A nut holds the propeller on those motors of a racing quadcopter that turn anticlockwise, seen from above.

- Stud: M5 x 0.8, standing 12.5 mm above the propeller's seat; its lowest 4.5 mm is plain.
- Propeller hubs are 13 mm across and 5 to 6.6 mm high.
- Speed up to 30,000 rpm, with hard electric braking. The propeller's drag must not loosen the nut.
- It is changed at the trackside with a common socket spanner while the propeller is held by hand.
- It is the highest point of the craft and meets nets, floors and fingers.
- Crews must tell it at a glance from the nut for the other direction.
- Quantity: 400 a year.

Drag pulls the propeller clockwise relative to its stud, so a right-hand thread tightens in flight. Braking pulls the other way; that needs testing. Left silver, it differs from a black one.

A 5 mm hub leaves 7.5 mm of stud standing. The thread is 8.2 mm deep, so the nut clamps the hub before it bottoms. On a 6.6 mm hub, 5.9 mm of stud still engages.

The hexagon is 10 mm across flats for a common socket spanner and only 1.5 mm high, so its grip needs testing. Above it the nut is a smooth dome, 8.4 mm across and 14.5 mm tall over all, which slides off a net and closes the stud's end. The hexagon's corners are bevelled at 30 degrees.

Turning from hexagon bar gives the flats for nothing and keeps dome and thread on one axis, which matters for balance at 30,000 rpm. Aluminium keeps the spinning mass low.

The model, in CadQuery:

```python
"""Prop nut RH."""

from math import cos, radians, tan
import cadquery as cq

LEAD_IN = 0.2
STUD_D = 5
STUD_PITCH = 0.8
NUT_AF, NUT_HEX_H, NUT_H, NUT_BEVEL = 10, 1.5, 14.5, 30
DOME_D, DOME_STRAIGHT, DOME_TIP_R = 8.4, 4.5, 2.3
NUT_THREAD, NUT_DRILL = 8.2, 9.7  # deep enough to clamp hubs from 5 mm


def turned(points):
    """A half section (radius, height), turned about z."""
    return cq.Workplane("XZ").polyline(points).close().revolve(360, (0, 0), (0, 1))


def tapped_hole(d, pitch, thread, drill):
    """A blind tapped hole that runs up from z = 0."""
    core = (d - pitch) / 2
    return turned([(0, 0), (d / 2 + LEAD_IN, 0), (d / 2, LEAD_IN), (d / 2, thread), (core, thread), (core, drill), (0, drill + core / tan(radians(59)))])


def dome():
    """The point (radius, height) where the nut's flank runs into the round tip."""
    r, rise = DOME_D / 2, NUT_H - DOME_TIP_R - DOME_STRAIGHT
    flank = (r * r + rise * rise - DOME_TIP_R ** 2) / (2 * (r - DOME_TIP_R))
    reach = flank / (flank - DOME_TIP_R)
    return r - flank + (flank - r) * reach, DOME_STRAIGHT + rise * reach


def nut_bevels():
    """The turned cones (radius, height) that take the hexagon's corners off, below and above."""
    flat, run = NUT_AF / 2 + 0.1, 1
    rise = run * tan(radians(NUT_BEVEL))
    return [(flat, 0), (flat + run, rise), (flat + run, NUT_HEX_H - rise), (flat, NUT_HEX_H)]


blend = dome()
body = (
    cq.Workplane("XZ")
    .moveTo(0, 0)
    .lineTo(DOME_D / 2, 0)
    .lineTo(DOME_D / 2, DOME_STRAIGHT)
    .tangentArcPoint(blend, relative=False)
    .tangentArcPoint((0, NUT_H), relative=False)
    .close()
    .revolve(360, (0, 0), (0, 1))
)
nut = (
    cq.Workplane("XY")
    .polygon(6, NUT_AF / cos(radians(30)))
    .extrude(NUT_HEX_H)
    .intersect(turned([(0, 0), *nut_bevels(), (0, NUT_HEX_H)]))
    .union(body)
    .cut(tapped_hole(STUD_D, STUD_PITCH, NUT_THREAD, NUT_DRILL))
)

result = nut
```
